This panel closes the back of a mobile X-ray machine's cabinet. Heights are from the floor, sideways positions from the middle, plus to the machine's far side.

It lies on two posts with M5 threads at 208 mm to each side, at heights 130 and 630. The side frames' flanges lap over it and share those screws. Between the frames there is 506 mm at height 90, narrowing by 1.2 degrees a side up to the top cover's seam at 660; the frames' inner bends have a 2 mm radius.

It carries an 80 mm fan (holes on 71.5 mm) at -40, 610, and a mains inlet at +165, 200, with a 32 x 60 mm face and M3 screws 76 mm apart. An inverter behind it, 238 mm wide from height 140 to 360, needs cool air. Fingers must stay out (IP20). It must be earthed. 100 a year.

A flat sheet is enough, because posts and flanges hold both edges. I use 1.5 mm DC01, laser-cut and powder-coated, with no bends.

The outline follows the leaning frames 3 mm inside them, which clears their 2 mm bends: 500 mm wide at the bottom and 476 at the top. It ends 0.5 mm under the seam.

Air enters where the heat is. Two columns of eleven slots, each 90 x 5 mm, are centred at height 255, in front of the inverter. It leaves through seven 60 x 5 mm slots at the fan near the top, so the flow rises through the cabinet. A 5 mm slot is well below the 12.5 mm that IP20 allows. The inlet slots have more than four times the fan slots' area, so they throttle little.

The inlet's opening is 33 x 61 mm. Below it, at height 130, a hole takes an M5 earth stud, and the paint is left off there for contact.

The model, in build123d:

```python
"""Rear panel, drawn flat: x is the machine's y (sideways from the middle, plus to the far side), y is its z (height from the floor).
The face on the posts is at z = 0, and the thickness goes outward, to the rear."""

import math
from functools import cache
from typing import NamedTuple
from build123d import *

RIM_Z = 90
SEAM_Z = 660
CABINET_HALF = 253
LEAN = 1.2  # degrees by which each side frame leans in
FRAME_T = 1.5
POST, POST_Y, POST_X = 25, 208, 334
UP = (0, 0, 1)
FORE = (-1, 0, 0)
SIDES = (-1, 1)
HERE = Location()


def tan(degrees):
    return math.tan(math.radians(degrees))


def along_x(x):
    """Places a plate drawn in y and z with one face at x; its thickness goes toward +x."""
    return Plane.YZ.offset(x).location


def aimed(point, way, x_dir=None):
    """Places a piece's origin at point with its z axis along way."""
    return Plane(point, x_dir=x_dir, z_dir=way).location


def spot(place, x=0, y=0, z=0):
    return (place * Pos(x, y, z)).position


def heading(place, way=UP):
    return spot(place, *way) - place.position


def outline(*corners):
    """A face through corners (x, y) or (x, y, radius)."""
    area = sum(a[0] * b[1] - a[1] * b[0] for a, b in zip(corners, corners[1:] + corners[:1]))
    face = Face(Wire.make_polygon([(c[0], c[1], 0) for c in (corners if area > 0 else corners[::-1])]))
    for x, y, *radius in corners:
        if radius:
            face = face.fillet_2d(radius[0], [face.vertices().sort_by_distance((x, y, 0))[0]])
    return face


def symmetric(*corners):
    """Corners on the +x side, followed by their mirror images."""
    return [*corners, *[(-c[0], *c[1:]) for c in corners[::-1]]]


class Bore(NamedTuple):
    """A drilled hole: depth at full diameter; tap: length of thread; sink: countersink diameter."""

    at: tuple
    along: tuple
    d: float
    depth: float
    tap: float = 0
    pitch: float = 0
    sink: float = 0
    kind: str = "through"  # or "blind", "flat" (counterbore), "reamed", "reamed blind"


PITCH = {3: 0.5, 4: 0.7, 5: 0.8, 6: 1, 8: 1.25, 10: 1.5, 12: 1.75, 16: 2}
CLEARANCE = {3: 3.4, 4: 4.5, 5: 5.5, 6: 6.6, 8: 9, 10: 11}
CAP_HEAD = {3: 5.5, 4: 7, 5: 8.5, 6: 10, 8: 13, 10: 16, 12: 18}


def thread(at, along, d, depth, pitch=0, blind=False):
    pitch = pitch or PITCH[d]
    return Bore(at, along, d, depth + 3 * pitch * blind, depth, pitch, kind="blind" if blind else "through")


def pin_hole(at, along, d, depth, blind=False):
    """Reamed under size, for a pressed m6 dowel."""
    return Bore(at, along, d - 0.02, depth, kind="reamed blind" if blind else "reamed")


def drill(holes):
    """Takes holes out of the part being built."""
    tools = []
    for h in holes:
        r, core, over = h.d / 2, (h.d - h.pitch) / 2, 0.6
        mouth = [(h.sink / 2, -over), (h.sink / 2, 0), (r, h.sink / 2 - r)] if h.sink else [(r, -over)]
        if "blind" not in h.kind:
            floor = [(r, h.depth + over * (h.kind != "flat")), (0, h.depth + over * (h.kind != "flat"))]
        else:
            floor = ([(r, h.tap), (core, h.tap)] if h.tap else []) + [(core, h.depth), (0, h.depth + core * tan(31))]
        tools.append(aimed(h.at, h.along) * Solid.revolve(Plane.XZ * outline((0, -over), *mouth, *floor), 360, Axis.Z))
    for k in (0, 1):
        if some := [t for t, h in zip(tools, holes) if (h.kind == "flat") == k]:
            add(some, mode=Mode.SUBTRACT)


class Screws(NamedTuple):
    """A set of like screws: where their heads bear, the way they go in, and the grip before their thread.
    A set of dowels: where they cross the joint, the way they are pressed in, and how far."""

    standard: str
    d: int
    length: int
    grip: float
    seats: list  # (point, way)

    def only(self, *numbers):
        return self._replace(seats=[self.seats[k] for k in numbers])

    def near(self):
        return self._replace(seats=[(point, way) for point, way in self.seats if Vector(point).Y < 0])

    def on(self, *places):
        """The same screws on pieces that stand at places."""
        return self._replace(seats=[(spot(place, *point), heading(place, way)) for place in places for point, way in self.seats])

    def starts(self, place, depth):
        back = place.inverse()
        return [(spot(back, *(Vector(point) + Vector(way) * depth)), heading(back, way)) for point, way in self.seats]

    def clear(self, place=HERE, start=0, depth=0, sunk=0):
        """Clearance holes in the piece at place, with countersinks, or counterbores sunk deep."""
        sink = 2.24 * self.d + 0.2 if self.standard == FLAT and not start else 0
        holes = [Bore(at, way, CLEARANCE[self.d], sunk + (depth or self.grip - start), sink=sink) for at, way in self.starts(place, start - sunk)]
        return holes + [h._replace(d=CAP_HEAD[self.d] + 1, depth=sunk, kind="flat") for h in holes if sunk]

    def tapped(self, place=HERE, wall=0):
        """Their threads in the piece at place: blind, or through a wall."""
        return [thread(at, way, self.d, wall or self.length - self.grip + 2 * PITCH[self.d], blind=not wall) for at, way in self.starts(place, self.grip)]

    def pressed(self, place=HERE):
        """The dowels' tight holes in the piece at place."""
        return [pin_hole(at, way, self.d, self.grip + 1, blind=True) for at, way in self.starts(place, 0)]

    def located(self, place=HERE, wall=0):
        """Their H7 holes in the other piece: blind, or through a wall."""
        return [Bore(at, -way, self.d, wall or self.length - self.grip + 1, kind="reamed" if wall else "reamed blind") for at, way in self.starts(place, 0)]


BUTTON = "ISO7380"
FLAT = "ISO10642"


def screws(standard, d, length, grip, way, points):
    return Screws(standard, d, length, grip, [(point, way) for point in points])


def square(dx, dy, z, x=0, y=0):
    return [(x + i * dx / 2, y + j * dy / 2, z) for i in SIDES for j in SIDES]


def half_width(z):
    """Half the room between the side frames at height z."""
    return CABINET_HALF - (z - RIM_Z) * tan(LEAN)


REAR_SCREWS = screws(BUTTON, 5, 10, 2 * FRAME_T, FORE, [(POST_X + POST + 2 * FRAME_T, s * POST_Y, z) for s in SIDES for z in (130, 630)])
REAR_AT = along_x(POST_X + POST)
FAN_AT, INLET_AT = (-40, 610), (165, 200)  # y, z
FAN_SCREWS = screws(BUTTON, 4, 10, FRAME_T, FORE, [(POST_X + POST + FRAME_T, y, z) for y, z, _ in square(71.5, 71.5, 0, *FAN_AT)])  # 80 mm fan
INLET_SCREWS = screws(BUTTON, 3, 8, FRAME_T, FORE, [(POST_X + POST + FRAME_T, INLET_AT[0], INLET_AT[1] + s * 38) for s in SIDES])
EARTH_STUD = screws(BUTTON, 5, 12, FRAME_T + 1, FORE, [(POST_X + POST + FRAME_T, INLET_AT[0], 130)])
REAR_HOLES = EARTH_STUD.clear(REAR_AT, depth=FRAME_T) + REAR_SCREWS.clear(REAR_AT, start=FRAME_T) + FAN_SCREWS.clear(REAR_AT) + INLET_SCREWS.clear(REAR_AT)


@cache
def rear_blank():
    """Air comes in at the inverter and leaves through the fan"""
    with BuildSketch() as blank:
        add(outline(*symmetric(*[(half_width(z) - 3, z) for z in (RIM_Z, SEAM_Z - 0.5)])))
        with Locations((0, 255)), GridLocations(110, 16, 2, 11):
            SlotOverall(90, 5, mode=Mode.SUBTRACT)
        with Locations(FAN_AT), GridLocations(0, 9, 1, 7):
            SlotOverall(60, 5, mode=Mode.SUBTRACT)
        with Locations(INLET_AT):
            RectangleRounded(33, 61, 2, mode=Mode.SUBTRACT)  # IEC 60320 C20 inlet with breaker
    return blank.face()


with BuildPart() as panel:
    extrude(rear_blank(), FRAME_T)
    drill(REAR_HOLES)

result = panel.part
```
